An arm's shoulder drive turns this part, and this part carries the upper arm. Take the bending axis as z, with z = 0 on the arm's centre line; the upper arm leaves toward -y.

Inside it, standing still, is the drive: Ø108 up to z = 32. Its output hub turns with us: face at z = 35, Ø84.9 outside, Ø64 recess, eight M4 threads on Ø73 (first 22.5° from y), and a Ø4 pin at y = +36.5 standing 4 proud. A stop pin on the hub reaches z = 32.5.

The upper arm's coupling seats on y = -76, centred on z = 0: Ø70 seat, Ø33.97 spigot 2 long, ten M4 on Ø44 (every 30° but at z = ±22) reaching 6 in, Ø4 pin at z = -22. A 5 mm harness must get there from the hub's centre.

A cap closes the end at z = 79 with a Ø113.9 spigot and three M3 screws at z = 74.5. The fixed half is a Ø118 barrel below z = 0, with a foot that passes over our side, 64 from the axis; we swing ±110° past it.

Loads are 123 Nm about z and as much across. Ten a year, and every gram is lifted.

The torque enters at a hub 35 mm off the centre line and must leave on it. I carry it through a web, a barrel and a foot, milled in one piece from 6061 billet; ten a year would not pay for a casting pattern.

- **Web.** It spans the barrel from z = 33 to 40. A Ø85 recess 2 deep centres it on the hub and leaves 5 mm under the screw heads. Eight M4 at about 660 N of friction hold 8 × 660 × 0.0365 = 190 Nm, against 123.
- **Opening.** The web is open to Ø64, so the harness passes.
- **Barrel.** The Ø114 bore clears the still drive by 3 mm all round. The wall is 2, and the barrel starts at z = 1, which leaves a seam to the fixed half.
- **Foot.** It reaches 42 past the centre line, 12 thick, with 5 mm between it and the fixed barrel.
- **Cable way.** A slanted Ø7 hole leads the harness through the saddle to the sole.
- **Weight.** Two deep holes in the saddle and ten pockets in the sole take out metal.

CAD program (CadQuery, mm):

```python
"""Shoulder yoke."""

import math
import cadquery as cq

TIGHT, DOWEL_PLAY = 0.02, 0.04  # a dowel's hole is reamed this much under in the piece that keeps it, and this much over in the piece that it clocks
DOWEL_D = 4
DOWEL_DEPTH = 6.6
LEAD = 0.4  # lead-in chamfer
PITCH = {4: 0.7}
CLEAR = {3: 3.4, 4: 4.5}
SUNK_HEAD = {3: 6.72}  # ISO 10642
DRILL_POINT = 140
FLANGE_PCD = 44
FLANGE_SCREWS = 6
HEAVY_ANGLES = (30, 150, 210, 330)  # four more screws from the base to the upper arm: ten hold 145 N m by friction, six hold 87
SPIGOT_D = 34
BEARING_W = 8  # crossed roller bearing: width
OUTPUT_WEB, OUTPUT_PILOT = 5, 2  # what is screwed to a hub
WALL = 2
SEAM = 1  # gap between a module's two halves
CAP_T = 3
PRY_W, PRY_DEPTH = 8, 1.2  # two notches in the barrel's end, to lever the cap off
CAP_SCREW_Z = 4.5
CAP_SCREWS = 3
WAIST_R, SADDLE_LAND, SADDLE_ARC = 12.5, 5, 80
WAY_D = 7
WAY_Z = 2
SOLE_POCKET_D, SOLE_POCKET_R, SOLE_POCKET_ANGLES, SOLE_SKIN = 10, 29, range(135, 420, 30), 3  # under the coupling
FOOT_TAPPED = 7.2

# The drive. z = 0 is the face that it is mounted by, and the output looks to +z.
bearing_bore = 80  # of the crossed roller bearing
seat_z = 14  # where that bearing starts
clamp_t = 5
stop_d = 5
hub_pcd, hub_recess, hub_screws = 73, 64, 8
track_d = bearing_bore + 5
hub_face = seat_z + BEARING_W + clamp_t + stop_d + 3
output_z = hub_face - OUTPUT_PILOT
hub_start = 90 - 180 / hub_screws  # no screw lies on the y axis

# The half barrel. z runs from the link's centre line to the cap; the foot looks to -y.
d = 118
length = 164  # over both caps
reach = 76  # axis to the face of the foot
foot_r = 42
foot_t = 12
saddle = (62, 34)  # z where it ends at the barrel, and at the foot's corners
way_angle = 24  # of the cable way, from the barrel's axis
hollows = (31.5, -57.5, 11, 48)  # two holes that lighten the saddle from its inner end: x, y, diameter, depth
r, bore, end = d / 2, d - 2 * WALL, length / 2 - CAP_T
waist_y = foot_t - reach + WAIST_R + 1
waist_x = math.sqrt((r + WAIST_R) ** 2 - waist_y**2)
corner_r = math.ceil(math.hypot(foot_r, reach)) + 1
way_end = round((reach - bore / 2 + 1) / math.sin(math.radians(way_angle)))
way_drilled = way_end + WAY_D + 1


def polar(r, angle):
    return r * math.cos(math.radians(angle)), r * math.sin(math.radians(angle))


def circle_of(pcd, count, start=0):
    return [polar(pcd / 2, start + k * 360 / count) for k in range(count)]


def turned(*corners):
    """A solid of revolution about z, from the corners (diameter, z) of its half section."""
    points = [(diameter / 2, z) for diameter, z in corners]
    return cq.Workplane("XZ").polyline(points).close().revolve(360, (0, 0, 0), (0, 1, 0))


def point_of(d):
    return d / 2 / math.tan(math.radians(DRILL_POINT / 2))


def blind_hole(d, depth):
    return turned((0, 0), (d, 0), (d, -depth), (0, -depth - point_of(d)))


def tapped_hole(m, tapped):
    """A blind thread, with the tap drill's hole and point below it."""
    core, depth = m - PITCH[m], round(tapped + 2 * PITCH[m], 1)
    return turned((0, 0), (m, 0), (m, -tapped), (core, -tapped), (core, -depth), (0, -depth - point_of(core)))


def placed(tool, plane, points):
    """Copies of a tool at points of a workplane."""
    return plane.pushPoints(points).eachpoint(lambda loc: tool.val().moved(loc), True)


HEAVY_HOLES = circle_of(FLANGE_PCD, FLANGE_SCREWS) + [polar(FLANGE_PCD / 2, a) for a in HEAVY_ANGLES]
CAP_ANGLES = [90 + k * 360 / CAP_SCREWS for k in range(CAP_SCREWS)]
SOLE_POCKETS = [polar(SOLE_POCKET_R, a) for a in SOLE_POCKET_ANGLES]
SOLE_DOWEL = (0, -FLANGE_PCD / 2)  # toward the foot's round end, for plug and socket alike

# On the +x side: where the waist leaves the foot's edge, and where it meets the barrel.
edge_y = waist_y - math.sqrt(WAIST_R**2 - (foot_r - waist_x) ** 2)
blend_x, blend_y = waist_x * r / (r + WAIST_R), waist_y * r / (r + WAIST_R)

yoke = (
    cq.Workplane("XY", origin=(0, 0, SEAM))
    .moveTo(-foot_r, -reach)
    .lineTo(foot_r, -reach)
    .lineTo(foot_r, edge_y)
    .threePointArc((waist_x - WAIST_R, waist_y), (blend_x, blend_y))
    .lineTo(0, 0)
    .lineTo(-blend_x, blend_y)
    .threePointArc((WAIST_R - waist_x, waist_y), (-foot_r, edge_y))
    .close()
    .extrude(saddle[0] - SEAM)
)

# the saddle's end is rounded off about the barrel's axis
saddle_end = (
    cq.Workplane("XZ")
    .moveTo(r + SADDLE_LAND, saddle[0])
    .radiusArc((corner_r, saddle[1]), SADDLE_ARC)
    .lineTo(corner_r, end)
    .lineTo(r + SADDLE_LAND, end)
    .close()
    .revolve(360, (0, 0, 0), (0, 1, 0))
)
yoke = yoke.cut(saddle_end)

barrel = cq.Workplane("XY", origin=(0, 0, SEAM)).circle(r).extrude(end - SEAM)
yoke = yoke.union(barrel)

# the foot reaches over the centre line, past the other half
foot_plane = cq.Workplane("XZ", origin=(0, -reach, 0))  # its y runs along the barrel's axis
foot = (
    cq.Workplane("XZ", origin=(0, -reach, 0))
    .moveTo(-foot_r, 0)
    .threePointArc((0, -foot_r), (foot_r, 0))
    .lineTo(foot_r, 2)
    .lineTo(-foot_r, 2)
    .close()
    .extrude(-foot_t)
)
yoke = yoke.union(foot)

# cable way
way_y, way_z = math.sin(math.radians(way_angle)), math.cos(math.radians(way_angle))
way = (
    cq.Workplane(cq.Plane(origin=(0, -reach, WAY_Z), xDir=(1, 0, 0), normal=(0, way_y, way_z)))
    .circle(WAY_D / 2)
    .extrude(way_drilled)
)
yoke = yoke.cut(way)

# holes for the coupling
spigot_depth = foot_t - 2
spigot = turned((0, 0), (SPIGOT_D + 2 * LEAD, 0), (SPIGOT_D, -LEAD), (SPIGOT_D, -spigot_depth), (0, -spigot_depth))
yoke = (
    yoke.cut(placed(spigot, foot_plane, [(0, 0)]))
    .cut(placed(tapped_hole(4, FOOT_TAPPED), foot_plane, HEAVY_HOLES))
    .cut(placed(blind_hole(DOWEL_D - TIGHT, DOWEL_DEPTH), foot_plane, [SOLE_DOWEL]))
    .copyWorkplane(foot_plane)
    .pushPoints(SOLE_POCKETS)
    .hole(SOLE_POCKET_D, foot_t - SOLE_SKIN)
)

# holes for the cap
for a in CAP_ANGLES:
    x, y = polar(r, a)
    outward = cq.Plane(origin=(x, y, end - CAP_SCREW_Z), xDir=(0, 0, 1), normal=(x, y, 0))
    yoke = (
        yoke.copyWorkplane(cq.Workplane(outward))
        .pushPoints([(0, 0)])
        .cskHole(CLEAR[3], SUNK_HEAD[3], 90, depth=2 * WALL)
    )

hollow_x, hollow_y, hollow_d, hollow_depth = hollows
inner_end = cq.Workplane(cq.Plane(origin=(0, 0, SEAM), xDir=(1, 0, 0), normal=(0, 0, -1)))  # its y runs to -y
yoke = yoke.cut(placed(blind_hole(hollow_d, hollow_depth), inner_end, [(-hollow_x, -hollow_y), (hollow_x, -hollow_y)]))

yoke = yoke.cut(cq.Workplane("XY", origin=(0, 0, end)).box(2 * d, PRY_W, 2 * PRY_DEPTH))

# bore, with the web that is screwed to the hub
web = hub_face + OUTPUT_WEB
inside = turned(
    (0, SEAM),
    (bore, SEAM),
    (bore, output_z),
    (track_d, output_z),
    (track_d, hub_face),
    (hub_recess, hub_face),
    (hub_recess, web),
    (bore, web),
    (bore, end - LEAD),
    (bore + 2 * LEAD, end),
    (0, end),
)
yoke = yoke.cut(inside)

web_plane = cq.Workplane("XY", origin=(0, 0, web))
yoke = (
    yoke.copyWorkplane(web_plane)
    .pushPoints(circle_of(hub_pcd, hub_screws, hub_start))
    .hole(CLEAR[4], OUTPUT_WEB)
    .copyWorkplane(web_plane)
    .pushPoints([(0, hub_pcd / 2)])  # the yoke stands half a turn from the hub
    .hole(DOWEL_D + DOWEL_PLAY, OUTPUT_WEB)
)

result = yoke
```
